- Job: keep the two flanges of a steel channel rail from being drawn together when a cross bolt is tightened.
- Datum: the bolt's axis, square to the flanges.
- Bolt: M10, tightened to 45 N m, which clamps with about 22 kN.
- Flanges: inner faces 60.9 mm apart on the axis, each sloping 5 degrees, so that the gap widens away from the channel's back.
- Room: the back's inner face is 17 mm from the axis, the flanges' edges are 18 mm away on the other side, and the next bolt is 26 mm along the rail.
- It must stay in place before the bolt goes in.
- Damp and mud reach it. Yearly need: 8,000.

A tube round the bolt puts the support exactly where the clamping force acts. I choose 20 mm outside with a 3 mm wall. Its section is 160 mm², so 22 kN gives about 140 N/mm², below the 235 of S235. Two such tubes on neighbouring bolts leave 6 mm between them, and the 14 mm bore passes an M10 bolt easily.

Square ends would touch the sloping flanges on one edge only. Both ends are therefore mitred by 5 degrees, mirrored, with 60.9 mm between them on the axis. Sawing does the length and the mitre in the same cut, so stock tube needs no other shaping.

Mild steel also lets the tube be tacked to the rail, with the long side toward the flanges' edges. It is then painted along with the rail.

The model, in FreeCAD:

```python
"""Spacer. Its ends are mitred to the slope of the flanges."""

import FreeCAD as App
import Part
from FreeCAD import Vector
from math import radians, tan

CHANNEL_W, CHANNEL_H, CHANNEL_T, FLANGE_T = 75, 40, 5, 7  # rolled channel to JIS G 3192
FLANGE_SLOPE = 5
PAD_T = 4
BOLT_Z = 22
SPACER_D, SPACER_T = 20, 3  # a tube round each bolt, sawn to suit the lot, props the rail's flanges
SPACER_L = CHANNEL_W - 2 * FLANGE_T - (2 * (BOLT_Z - PAD_T) - CHANNEL_H + CHANNEL_T) * tan(radians(FLANGE_SLOPE))


def washer(bore, outside, thickness):
    ring = Part.makeCylinder(outside / 2, thickness)
    return ring.cut(Part.makeCylinder(bore / 2, thickness))


mitre = App.Placement(Vector(0, 0, SPACER_L / 2), App.Rotation(Vector(1, 0, 0), -FLANGE_SLOPE))
offcut = Part.makeBox(2 * SPACER_D, 2 * SPACER_D, SPACER_L, Vector(-SPACER_D, -SPACER_D, 0))
offcut = offcut.transformed(mitre.toMatrix())

half = washer(SPACER_D - 2 * SPACER_T, SPACER_D, SPACER_L).cut(offcut)
spacer = half.fuse(half.mirror(Vector(0, 0, 0), Vector(0, 0, 1)))

result = spacer
Part.show(result)
```
